This is the folding half of an arm hinge on a spraying drone. The datum is where the arm's axis meets the joint face. Outboard, it holds an aluminium tube of 35 by 1 mm, with cables running through. The pivot is a 6 mm screw, level and square to the arm, 33 mm below the datum. It turns in two plastic bushes, 8 mm outside with 1 mm flanges, between fixed cheeks 16 mm apart. The rotor lifts 150 N at 402 mm out, which presses the joint faces together. On top, 28 mm up, sit a catch with an M4 screw 15 mm out and 0.6 mm to the left, and a dimple for a ball plunger 32 mm out. Swung down 90 degrees, the arm must stop against the fixed half's underside, 22 mm below the axis. Make 1,200 a year, for outdoor use in spray drift.

Socket, pivot lug and latch seat must stay true to one another, so the tongue is milled from one block of 6061-T6 in four set-ups and anodised.

The tube enters 37 mm and stops 20 mm short of the joint face; a 32 mm bore carries on for the cables. A slit on both sides and two M3 screws pinch the socket, and a third M3 screw locates the tube.

Thrust gives 150 × 0.402 = 60 N m. The faces meet up to 61 mm above the pivot, so they press with about 1 kN or more. A flange 47 mm across stiffens that face.

The lug is 13.9 mm wide. With both bush flanges it fills 15.9 of the 16 mm, so the pivot's nut can draw the cheeks onto them. A heel reaches 11 mm from the pivot, exactly the distance to the fixed half's underside, and so stops the arm at 90 degrees. The inside corners, 4.2 and 6.2 mm, let 8 and 12 mm cutters pass.

The part in build123d (millimetres):

```python
"""Hinge tongue. The folding half, with its joint face on x = 0 and its sleeve toward -x; it is turned round when fitted."""

import math
from build123d import *

CLEAR = {3: 3.4, 4: 4.5, 5: 5.5}  # clearance holes by thread
LEAD_IN = 0.5
SEAT_PLAY = 0.15
TUBE_D = 35
SLEEVE_R, FLAT_Z, FLAT_HALF = 21, 22, 6.5  # the socket that both hinge halves and the motor mount share
EAR_L, EAR_Y, EAR_H, EAR_SCREW_Y, EAR_SEAT, EAR_SEAT_D = 9, 28, 7, 24, 6.5, 6
BLEND, LONG_BLEND = 4.2, 6.2  # inside corners, across a socket and along it
FLANGE_R, FLANGE_L = 23.5, 4  # the collar at each joint face
SLIT, SLIT_SAW, SLIT_OFF = 1, 80, 9  # the saw's centre stays SLIT_OFF outside the mouth
KEEPER_IN = 14
TONGUE_L, TONGUE_BORE, TONGUE_SEAT, TONGUE_HALF = 57, 32, 20, 6.95
PIVOT_Z = -33
KNUCKLE_R = 8
GUSSET_L = 20
HEEL, HEEL_DROP = -PIVOT_Z - FLAT_Z, 13  # meets the fork's underside when the arm hangs
BUSH_D = 8
PAD_Z, PAD_EDGE, TONGUE_PAD_L = 28, 2, 36  # the pads under the latch
LATCH_X = -9
CATCH_R = 24
CATCH_THROW = 0.6
DETENT_R = 41
DIMPLE_D = 2.1
UP, DOWN = (Align.CENTER, Align.CENTER, Align.MIN), (Align.CENTER, Align.CENTER, Align.MAX)
X = Vector(1, 0, 0)
Y = Vector(0, 1, 0)


def polar(r, angle, side=0):
    """The point r out along that angle and `side` to the left of it."""
    c, s = math.cos(math.radians(angle)), math.sin(math.radians(angle))
    return r * c - side * s, r * s + side * c


def touch(point, centre, r, hand):
    """Where a line from the point touches the circle, on the one hand (1) or the other (-1)."""
    dx, dy = point[0] - centre[0], point[1] - centre[1]
    x, y = polar(r, math.degrees(math.atan2(dy, dx) + hand * math.acos(r / math.hypot(dx, dy))))
    return centre[0] + x, centre[1] + y


def stand(point, way):
    """A place at the point, with its z along the way."""
    return Location(Plane(origin=point, z_dir=way))


def outline(*points):
    """A flat figure through the points, whichever way round they run."""
    area = sum(a[0] * b[1] - b[0] * a[1] for a, b in zip(points, points[1:] + points[:1]))
    with BuildSketch() as figure:
        Polygon(*(points if area > 0 else points[::-1]), align=None)
    return figure.sketch


def corners(sketch, test):
    return [v for v in sketch.vertices() if test(v.X, v.Y)]


def hollow_corners(sketch):
    """The vertices at which a flat figure turns inward."""
    face = sketch.face()
    covered = lambda v: sum(face.is_inside(Vector(v) + Vector(*polar(0.05, a + 1))) for a in range(0, 360, 10))
    return [v for v in sketch.vertices() if covered(v) > 19]


def half_section(*points):
    """Radius and height of a round piece, ready to be revolved about z."""
    return Plane.XZ * outline(*points)


def socket_bore(d, depth):
    """A flat-bottomed bore down from z = 0, with its lead-in."""
    with BuildPart() as bore:
        revolve(half_section((0, 0), (d / 2 + LEAD_IN, 0), (d / 2, -LEAD_IN), (d / 2, -depth), (0, -depth)), Axis.Z)
    return bore.part


def sleeve_section(keel=0, pad=False, flange=False):
    """A tube socket seen along its axis: round, with a flat or a pad on top, a pinch lug on each side and perhaps a keel."""
    y, z = touch((FLAT_HALF, FLAT_Z), (0, 0), SLEEVE_R, -1)
    with BuildSketch() as section:
        Circle(FLANGE_R if flange else SLEEVE_R)
        add(outline((0, 0), (y, z), (FLAT_HALF, FLAT_Z), (-FLAT_HALF, FLAT_Z), (-y, z)))
        Rectangle(2 * EAR_Y, 2 * EAR_H)
        if pad:
            Rectangle(2 * FLAT_HALF, PAD_Z, align=(Align.CENTER, Align.MIN))
        if keel:
            Rectangle(2 * keel, HEEL_DROP - PIVOT_Z, align=(Align.CENTER, Align.MAX))
        fillet(hollow_corners(section), LONG_BLEND)
        if pad and not flange:
            fillet(section.vertices().group_by(Axis.Y)[-1], PAD_EDGE)  # the detent's ball rides up on it
    return Plane.YZ * section.sketch


def sleeve_plan(length, flange_from=0):
    """The same from above, with its mouth on x = 0: the lugs remain only there."""
    with BuildSketch() as plan:
        Rectangle(length, 2 * SLEEVE_R, align=(Align.MIN, Align.CENTER))
        Rectangle(EAR_L, 2 * EAR_Y, align=(Align.MIN, Align.CENTER))
        if flange_from:
            with Locations((flange_from, 0)):
                Rectangle(length - flange_from, 2 * EAR_Y, align=(Align.MIN, Align.CENTER))
        fillet(hollow_corners(plan), BLEND)
        fillet(corners(plan, lambda x, y: x < EAR_L + 1 and abs(y) > EAR_Y - 1), 2.5)
        if flange_from:
            with Locations((2 * EAR_L, FLANGE_R), (2 * EAR_L, -FLANGE_R - EAR_Y)):
                Rectangle(length, EAR_Y, align=(Align.MIN, Align.MIN), mode=Mode.SUBTRACT)
    return plan.sketch


def sleeve(length, keel=0, face=0, pad=0):
    """A socket; that of a hinge half has a pad, a keel and a flange at its joint face."""
    with BuildPart() as body:
        extrude(sleeve_section(), length, dir=X)
        if keel:
            if pad > GUSSET_L:
                extrude(Pos(face - pad) * sleeve_section(0, True), length - face + pad, dir=X)
            extrude(Pos(face - GUSSET_L) * sleeve_section(keel, True), length - face + GUSSET_L, dir=X)
            extrude(Pos(face - FLANGE_L) * sleeve_section(keel, True, True), length - face + FLANGE_L, dir=X)
        extrude(sleeve_plan(length, keel and face - FLANGE_L), 2 * EAR_Y, both=True, mode=Mode.INTERSECT)
    return body.part


def sleeve_cuts(bore, depth):
    """The tube's seat, the slit, and the holes of the two pinch screws and the locating screw."""
    with BuildPart() as cuts:
        with Locations(stand((0, 0, 0), -X)):
            add(socket_bore(bore + SEAT_PLAY, depth))
        with Locations((-SLIT_OFF, 0, 0)):
            Cylinder(SLIT_SAW / 2, SLIT)
        with Locations(*[(EAR_L / 2, s * EAR_SCREW_Y, 0) for s in (1, -1)]):
            Cylinder(3 / 2, 2 * EAR_H, align=DOWN)
            Cylinder(CLEAR[3] / 2, EAR_SEAT, align=UP)
        with Locations(*[(EAR_L / 2, s * EAR_SCREW_Y, EAR_SEAT) for s in (1, -1)]):
            Cylinder(EAR_SEAT_D / 2, EAR_H, align=UP)
        with Locations((KEEPER_IN, 0, 0)):
            Cylinder(3 / 2, FLAT_Z, align=UP)
    return cuts.part


def knuckle_side(front, sleeve_end):
    """What is kept of a hinge half, seen from the side, with the joint face on x = 0 and the sleeve toward -x."""
    centre, toe = (0, PIVOT_Z), (-GUSSET_L, -FLAT_Z - 1)
    with BuildSketch() as lug:
        with Locations(centre):
            Circle(KNUCKLE_R)
        add(outline((0, -FLAT_Z), (-GUSSET_L, -FLAT_Z), toe, touch(toe, centre, KNUCKLE_R, 1), centre))
        add(front)
        with Locations((0, -FLAT_Z)):
            Rectangle(sleeve_end, FLAT_Z + PAD_Z, align=(Align.MAX, Align.MIN))
    return Plane.XZ * lug.sketch


CATCH_SCREW, DIMPLE = (-LATCH_X - CATCH_R, -CATCH_THROW, PAD_Z), (-LATCH_X - DETENT_R, 0, PAD_Z)  # on the tongue

with BuildSketch() as nose:
    centre, heel, top = (0, PIVOT_Z), (HEEL, PIVOT_Z - HEEL_DROP), PIVOT_Z + KNUCKLE_R
    add(outline(centre, (0, top), (HEEL, top), heel, touch(heel, centre, KNUCKLE_R, -1)))
    fillet(nose.vertices().group_by(Axis.X)[-1].sort_by(Axis.Y)[-1], KNUCKLE_R)
    fillet(nose.vertices().group_by(Axis.X)[-1].sort_by(Axis.Y)[0], 1.5)
with BuildPart() as tongue:
    add(Pos(-TONGUE_L) * sleeve(TONGUE_L + HEEL, TONGUE_HALF, TONGUE_L, TONGUE_PAD_L))
    extrude(knuckle_side(nose.sketch, TONGUE_L), 2 * EAR_Y, both=True, mode=Mode.INTERSECT)
    add(Pos(-TONGUE_L) * sleeve_cuts(TUBE_D, TONGUE_L - TONGUE_SEAT), mode=Mode.SUBTRACT)
    with Locations(stand((0, 0, 0), X)):
        add(socket_bore(TONGUE_BORE, TONGUE_L), mode=Mode.SUBTRACT)
    with Locations(stand((0, 0, PIVOT_Z), Y)):
        Cylinder(BUSH_D / 2, 2 * EAR_Y, mode=Mode.SUBTRACT)
    with Locations(CATCH_SCREW):
        Cylinder(4 / 2, PAD_Z, align=DOWN, mode=Mode.SUBTRACT)
    with Locations(DIMPLE):
        Cone(0, DIMPLE_D / 2, DIMPLE_D / 2, align=DOWN, mode=Mode.SUBTRACT)

result = tongue.part
```
